Leads that cross a robot's moving neck must be held so that their plugs never feel the motion. The same clamp is used at three places, nine pieces a year.

- Leads, side by side in this order: a round video lead of 3.6 mm, a round power lead of 2.6 mm, and two flat ribbons of 1.6 x 4.2 mm, one on the other. At one of the three places, on the head, only the video and power leads pass.
- Opposite jaw: a flat or gently curved seat 25 mm wide, with two M2.5 inserts 18 mm apart. The leads pass between them, centred.
- Along the leads there is room for 14 mm.
- Every lead must be squeezed by 5 to 10 per cent: enough not to slip, too little to crush it.
- The leads leave the clamp at changing angles thousands of times, and must not be bent over a sharp edge.

Leads of different thickness under one flat bar would be gripped unevenly, so each has a channel of its own depth. The video lead gets 3.3 mm, the power lead 2.4 and the pair of ribbons 2.9. That squeezes them by 8, 8 and 9 per cent. Across, each channel has 0.4 mm of room, so the lead can spread as it is pressed.

No walls part the channels, so the power lead, in the shallowest, is kept in place only by its neighbours. On the head the ribbons are missing, and an empty channel beside it would let it creep across: that channel is 0.3 mm deeper than the lead is thick and does not grip it. So on the head two 12 mm offcuts of the ribbon take the ribbons' place, laid in one on the other before the clamp is screwed down. They are squeezed by the same 9 per cent, which holds them, and one block still serves all three places. Whoever opens that clamp has to lay them in again.

The grip is only the middle 4 mm. From there both mouths flare with a radius of 8 mm, in depth and at the outer sides, so a moving lead rolls on a curve.

The block is 25 x 12 x 6 mm, which leaves 2.7 mm of material over the deepest channel where it grips, and 1.6 mm at its mouths. Two 2.9 mm holes take the screws. It is printed in PETG on its back, with the channels upward and without supports. Layers of 0.1 mm are worth their time here, since the whole squeeze is only 0.2 to 0.3 mm.

The model, in FreeCAD:

```python
"""Cable clamp."""

import math
import FreeCAD as App
import Part
from FreeCAD import Vector

CLEAR = {2: 2.4, 2.5: 2.9, 3: 3.4}
BRACKET_W = 25
CLAMP_H = 12
CLAMP_T = 6
CLAMP_SCREWS = 18
CLAMP_GRIP, MOUTH_R = 4, 8  # it grips in its middle, and both mouths flare with this radius
VIDEO_WAY, POWER_WAY, BUS_WAY = ((-5.8, -1.8), 3.3), ((-1.8, 1.2), 2.4), ((1.2, 5.8), 2.9)  # from, to and depth: each squeezes its leads by 8 or 9%; on the head two offcuts of ribbon fill the last
CLAMP_HOLES = [-CLAMP_SCREWS / 2, CLAMP_SCREWS / 2]


def waisted(low, high):
    """A way along y: from low to high across where the clamp grips, and flared toward both mouths."""
    turn = math.asin((CLAMP_H - CLAMP_GRIP) / 2 / MOUTH_R)
    edges = []
    for x, side in ((high, 1), (low, -1)):
        def flare(end, angle):
            return Vector(x + side * MOUTH_R * (1 - math.cos(angle)), end * (CLAMP_GRIP / 2 + MOUTH_R * math.sin(angle)), 0)

        first = [flare(-side, a) for a in (turn, turn / 2, 0)]
        last = [flare(side, a) for a in (0, turn / 2, turn)]
        edges += [
            Part.Arc(*first).toShape(),
            Part.LineSegment(first[-1], last[0]).toShape(),
            Part.Arc(*last).toShape(),
            Part.LineSegment(last[-1], Vector(low + high - last[-1].x, last[-1].y, 0)).toShape(),
        ]
    return Part.Face(Part.Wire(edges))


(left, _), (_, right) = VIDEO_WAY[0], BUS_WAY[0]
ways = []
for (x0, x1), deep in (VIDEO_WAY, POWER_WAY, BUS_WAY):
    x0, x1 = x0 - MOUTH_R * (x0 == left), x1 + MOUTH_R * (x1 == right)
    profile = waisted(-deep, deep).rotated(Vector(0, 0, 0), Vector(0, 1, 0), -90).translated(Vector(x1, 0, 0))
    ways.append(profile.extrude(Vector(x0 - x1, 0, 0)))
ways = ways[0].multiFuse(ways[1:]).removeSplitter()
ways = ways.common(waisted(left, right).extrude(Vector(0, 0, CLAMP_T)))

part = Part.makeBox(BRACKET_W, CLAMP_H, CLAMP_T, Vector(-BRACKET_W / 2, -CLAMP_H / 2, 0))
part = part.makeFillet(1.5, [e for e in part.Edges if e.BoundBox.ZLength > CLAMP_T / 2])
part = part.cut(ways)
for x in CLAMP_HOLES:
    part = part.cut(Part.makeCylinder(CLEAR[2.5] / 2, CLAMP_T, Vector(x, 0, 0)))

result = part.removeSplitter()
Part.show(result)
```
